Please design the lower half of a small screw drive's gearbox; it also anchors the drive. Each robot hand has six, so 1,200 a year.

Datum: the anchor pin's axis, which is x. The screw runs along z, and the motor lies toward +y. The pin is 2.47 mm and passes a fork with a 3.2 mm slot. A gear on the screw is 11.4 mm across its tips; its pinion, at y = 9.9, is 9.6 mm. Both occupy z = 8.1 to 10.5. Under the gear sits a thrust bearing, 8 mm across, from z = 4.6 to 8.1, on a 0.2 mm shim.

The upper housing meets the case at z = 12.8 with a round spigot, 12.36 mm across and 1 mm high, on the screw's axis. It must come off for repair. The drive pushes or pulls with up to 387 N, and the whole force reaches the pin. Neighbouring drives lie 17.1 to 19 mm apart in x, measured at their anchor pins.

The case carries the full 387 N in little space, so it is milled from 7075. Gear rooms and bearing seat are cut from above in one setting, which keeps them in line.

The rooms are 12.4 and 10.2 mm across and clear the gears by 0.5 and 0.3 mm. The larger one also centres the housing's spigot. The bearing's seat is 8.02 mm, for retaining compound, with 1.1 mm of floor under the shim.

Pull reaches the case through two M1.6 screws. They stand diagonally on opposite sides of the lead screw, so each takes about 194 N and the joint is not pried open. The underside narrows to an 11 mm boss to make room for their heads.

The anchor eye is 3 mm wide with a 2.5 mm bore. Its weakest section is 2.5 × 3 mm, at 52 MPa. Hard anodising protects the eye, which rocks on its pin.

The model, in build123d:

```python
"""Gear case."""

import math
from functools import cache
from build123d import *

CUT = Mode.SUBTRACT
BOND = 0.02  # play for retaining compound
PIN_D = 2.5  # bore of the anchor eye, for the 2.47 pin
EYE_W = 3  # width of the anchor eye, in the fork's 3.2 slot
MODULE = 0.3
PINION_TEETH = 30
WHEEL_TEETH = 36
CENTRES = MODULE * (PINION_TEETH + WHEEL_TEETH) / 2
CASE_W, CASE_MOTOR_R, CASE_Z, CASE_FLOOR, TAIL_R = 14, 6.2, (3.3, 12.8), 7.8, 2.5
WHEEL_ROOM_D = 12.4
PINION_ROOM_D = 10.2
THRUST_D = 8
THRUST_W = 3.5
SHIM_T = 0.2
GEAR_Z = 8.1
THRUST_Z = GEAR_Z - THRUST_W
SHIM_Z = THRUST_Z - SHIM_T
CASE_SCREWS, CASE_SCREW_Z = ((-5.4, 5.6), (5.6, -5.4)), 7  # on opposite sides of the lead screw, whose pull they share
CASE_EAR_R, CASE_BOSS_D = 1.6, 11


def polar(radius, angle):
    return radius * complex(math.cos(math.radians(angle)), math.sin(math.radians(angle)))


def heading(point):
    return math.degrees(math.atan2(point.imag, point.real))


def pair(point):
    return point.real, point.imag


def outline(*corners):
    """A polygon through (u, v) or (u, v, corner radius)."""
    with BuildSketch() as sketch:
        with BuildLine():
            Polyline([c[:2] for c in corners], close=True)
        make_face()
        for u, v, radius in (c for c in corners if len(c) == 3):
            fillet(sketch.vertices().sort_by_distance((u, v, 0))[0], radius)
    return sketch.sketch


def belt(*wheels):
    """Tangents and arcs anticlockwise round circles (u, v, radius); a negative radius is a hollow."""
    runs = []
    for (u0, v0, r0), (u1, v1, r1) in zip(wheels, wheels[1:] + wheels[:1]):
        span = complex(u1 - u0, v1 - v0)
        way = heading(span) - math.degrees(math.asin((r1 - r0) / abs(span)))
        runs.append((complex(u0, v0) + polar(r0, way - 90), complex(u1, v1) + polar(r1, way - 90), way))
    with BuildSketch() as sketch:
        with BuildLine():
            for (start, end, way), following in zip(runs, runs[1:] + runs[:1]):
                Line(pair(start), pair(end))
                if abs(following[0] - end) > 1e-6:
                    TangentArc(pair(end), pair(following[0]), tangent=pair(polar(1, way)))
        make_face()
    return sketch.sketch


def along_x(sketch, x0, x1, mode=Mode.ADD):
    """Extrudes a sketch drawn in y, z."""
    extrude(Plane.YZ.offset(x0) * sketch, x1 - x0, dir=(1, 0, 0), mode=mode)


def across(sketch, width, mode=Mode.ADD):
    along_x(sketch, -width / 2, width / 2, mode)


def along_z(sketch, z0, z1, mode=Mode.ADD):
    extrude(Plane.XY.offset(z0) * sketch, z1 - z0, dir=(0, 0, 1), mode=mode)


X = Vector(1, 0, 0)
Z = Vector(0, 0, 1)


def hole(at, way, d, depth, mouth=0.0, point=False, mode=CUT):
    """A bore from a face, with a 45 degree mouth and a drill's point if wanted."""
    rim = [(d / 2 + mouth, 0), (d / 2, mouth)] if mouth else [(d / 2, 0)]
    section = outline((0, 0), *rim, (d / 2, depth), (0, depth + 0.3 * d * point))
    revolve(Plane(at, z_dir=way).location * (Plane.XZ * section), Axis(at, way), mode=mode)


def boss(at, way, d, height):
    hole(at, way, d, height, mode=Mode.ADD)


def cross_hole(y, z, d):
    hole((-20, y, z), X, d, 40)


def case_outline():
    half, waist = CASE_W / 2, CASE_SCREWS[0][1] + 1
    return belt((0, 0, half), (*CASE_SCREWS[1], CASE_EAR_R), (half - 3, waist, 3), (0, CENTRES, CASE_MOTOR_R), (3 - half, waist, 3))


@cache
def make_gear_case():
    with BuildPart() as case:
        along_z(case_outline(), CASE_SCREW_Z, CASE_Z[1])
        boss((0, 0, CASE_SCREW_Z), -Z, CASE_BOSS_D, CASE_SCREW_Z - CASE_Z[0])
        across(belt((0, 0, TAIL_R), (TAIL_R, CASE_Z[0], 0), (-TAIL_R, CASE_Z[0], 0)), EYE_W)
        cross_hole(0, 0, PIN_D)
        hole((0, 0, CASE_Z[1]), -Z, WHEEL_ROOM_D, CASE_Z[1] - CASE_FLOOR)
        hole((0, CENTRES, CASE_Z[1]), -Z, PINION_ROOM_D, CASE_Z[1] - CASE_FLOOR)
        hole((0, 0, CASE_FLOOR), -Z, THRUST_D + BOND, CASE_FLOOR - SHIM_Z)
        for x, y in CASE_SCREWS:
            hole((x, y, 0), Z, 1.7, CASE_Z[1])
    return case.part


result = make_gear_case()
```
